Each arm end of a TV mount needs a cover that is also the friction pad of its pivot. The arm is a coated steel tube, 20 mm wide and 30 mm high with 1.5 mm walls and 2.5 mm corners, which ends 10.2 mm past the upright pivot axis, give or take 0.5 mm. A 14 mm bush on that axis ends flush with the tube's top and bottom, and a pin of 8 or 9.88 mm passes through. Flat steel faces above and below clamp the joint with up to 2.6 kN, and at least one of them turns against the cover; the smallest is 18 mm across and carries 2.2 kN. The gap between the faces is 32.6 mm before clamping, and a plate stands 17 mm from the axis beyond the closed end. With five in each mount, 500,000 are needed a year.

Smooth drag against steel without grease points to nylon, and the number to injection moulding in PA6. One cap serves every joint, because its 10.5 mm hole passes both pins.

The cap is 32.2 mm high, with about 1 mm of nylon over the tube's top and bottom. Its rounded edges leave a flat 15 mm wide, so under the 18 mm face 2.2 kN spreads over 148 mm², or 15 MPa, and the bush and tube back it up. The pocket starts 0.08 mm under the tube's size for a light push fit; the pin keeps the cap on. Its floor lies 10.7 mm from the axis, which leaves 0.5 mm for a tube sawn long.

The outside is drafted 0.6° both ways from a parting line at middle height. One slide forms the pocket and another the 3.5 mm recess in the end, whose inner skin stays 0.4 mm clear of the bush.

The model, in CadQuery:

```python
"""Cap. Closes a tube's end; its top and bottom are the friction faces of the pivot."""

from math import radians, tan
import cadquery as cq

TUBE_W = 20
TUBE_H = 30
TUBE_R = 2.5
CAP_NOSE, CAP_MOUTH, CAP_WALL, CAP_END, CAP_EDGE = 12, 11, 1.1, 1.3, 1
RECESS_W, RECESS_H, RECESS_R = 14, 24, 2.5
RECESS_DEPTH = 3.5  # its floor clears the bush
CAP_GRIP, CAP_HOLE, DRAFT = 0.08, 10.5, 0.6
CAP_W, CAP_H, CAP_FLOOR = TUBE_W + 2 * CAP_WALL, TUBE_H + 2 * CAP_WALL, CAP_NOSE - CAP_END


def rounded_block(y, width, height, radius, depth, taper):
    """A drafted block with rounded corners, rising along +Y from the given y."""
    profile = cq.Sketch().rect(height, width).vertices().fillet(radius)
    return cq.Workplane("ZX", origin=(0, y, 0)).placeSketch(profile).extrude(depth, taper=taper)


def cap_body():
    """The outside of a cap, drafted both ways from its middle height."""
    side, lean = CAP_W / 2, CAP_H / 2 * tan(radians(DRAFT))
    return (
        cq.Workplane("XZ", origin=(0, CAP_MOUTH, 0))
        .polyline([
            (side, CAP_H / 2), (side + lean, 0), (side, -CAP_H / 2),
            (-side, -CAP_H / 2), (-side - lean, 0), (-side, CAP_H / 2),
        ])
        .close()
        .extrude(CAP_MOUTH + CAP_NOSE)
        .edges("|Y").edges("<Z or >Z").fillet(TUBE_R + CAP_WALL)
        .faces("<Y").edges().chamfer(CAP_EDGE)
    )


def cap_pocket():
    """The room for the tube's end, round the wall of the recess."""
    # runs 1 mm out past the mouth
    room = rounded_block(
        -CAP_FLOOR, TUBE_W - CAP_GRIP, TUBE_H - CAP_GRIP, TUBE_R,
        CAP_FLOOR + CAP_MOUTH + 1, -DRAFT,
    )
    wall = rounded_block(
        -CAP_FLOOR, RECESS_W + 2 * CAP_WALL, RECESS_H + 2 * CAP_WALL, RECESS_R + CAP_WALL,
        RECESS_DEPTH + CAP_WALL - CAP_END, DRAFT,
    )
    return room.cut(wall)


def cap_recess():
    return (
        rounded_block(-CAP_NOSE, RECESS_W, RECESS_H, RECESS_R, RECESS_DEPTH, DRAFT)
        .faces(">Y").edges().fillet(CAP_EDGE)
    )


hole = cq.Workplane("XY").circle(CAP_HOLE / 2).extrude(CAP_H, both=True)

result = cap_body().cut(cap_pocket()).cut(cap_recess()).cut(hole)
```
